Please design the plate that passes the setting spring's force to the diaphragm of an air pressure regulator. Heights are from the diaphragm's flat upper face at rest.

The spring, 25 mm outside and 16 mm inside, sits at 3 mm, must stay centred and pushes with up to 1,208 N. A relief seat is pressed in from below: 6.025 mm shank, 4.5 mm long, 9 mm shoulder. With the air off, 1,000 N rests on this seat alone.

The diaphragm has a flexible fold round a 35 mm diameter, 2.2 mm high, which rolls against the plate's edge. Outside lies a ring of 40 mm bore and 3 mm height, into which the plate sinks 3 mm.

Upward travel must end after 1.5 mm, against twelve ribs at 7.5 mm height that start 18 mm from the axis. Air can then push up with 1,150 N. Yearly quantity is 20,000.

The plate must hold a spring low down and meet stops further out and higher up. So it is a cup with a brim, and its few levels suit pressed and sintered steel.

The cup is 30 mm outside, which leaves 5 mm to the ring for the fold. Its lower edge has a 0.8 mm radius for the diaphragm to roll on. The 25.8 mm recess centres the spring.

The floor is 3 mm thick, and 4.5 mm at the hub. Resting on the seat, the floor bends most at the hub's edge: 1,000 × 4.25 / 37.7 = 113 N·mm per mm, or 75 MPa.

The brim is 39.4 mm across, so it enters the ring with 0.3 mm to spare and reaches 1.6 mm under the ribs. From 4 to 6 mm high, it stands 1.5 mm under the ribs. Stopped there, its root sees 1,150 × 3.9 / 94 = 48 N·mm per mm, or about 70 MPa.

CAD program (build123d, mm):

```python
"""Diaphragm plate."""

from math import radians, tan
from build123d import *

DEEP_DRAFT = 0.55
PLATE_D = 30
PLATE_T = 3
PLATE_H = 6
PLATE_BRIM_D = 39.4
PLATE_BORE = 6
PLATE_HUB_H = 4.5
SPRING_CUP = 25.8
CUT = Mode.SUBTRACT


def lean(length, angle=DEEP_DRAFT):
    return abs(length) * tan(radians(angle))


def turned(*outline, mode=Mode.ADD):
    """Revolves an outline of (r, z) about z."""
    with BuildSketch(Plane.XZ) as section:
        Polygon(*outline, align=None)
    add(Solid.revolve(section.sketch.face(), 360, Axis.Z), mode=mode)


def peg(d, start, end, taper=0, mode=Mode.ADD):
    """A round boss or hole along z, d across at its start and narrowing toward its end."""
    turned((0, start), (d / 2, start), (d / 2 - lean(end - start, taper), end), (0, end), mode=mode)


bore = PLATE_BORE

with BuildPart() as plate:
    peg(PLATE_D - 0.4, 0, PLATE_H)  # the radius ends in a flat for the punch
    fillet(plate.edges().sort_by(Axis.Z)[0], 0.8)
    peg(PLATE_D, 0.8, PLATE_H)
    peg(PLATE_BRIM_D, PLATE_H - 2, PLATE_H)
    peg(SPRING_CUP, PLATE_T, PLATE_H, mode=CUT)
    peg(2 * PLATE_BORE, PLATE_T, PLATE_HUB_H, 10)
    Hole(bore / 2)

result = plate.part
```
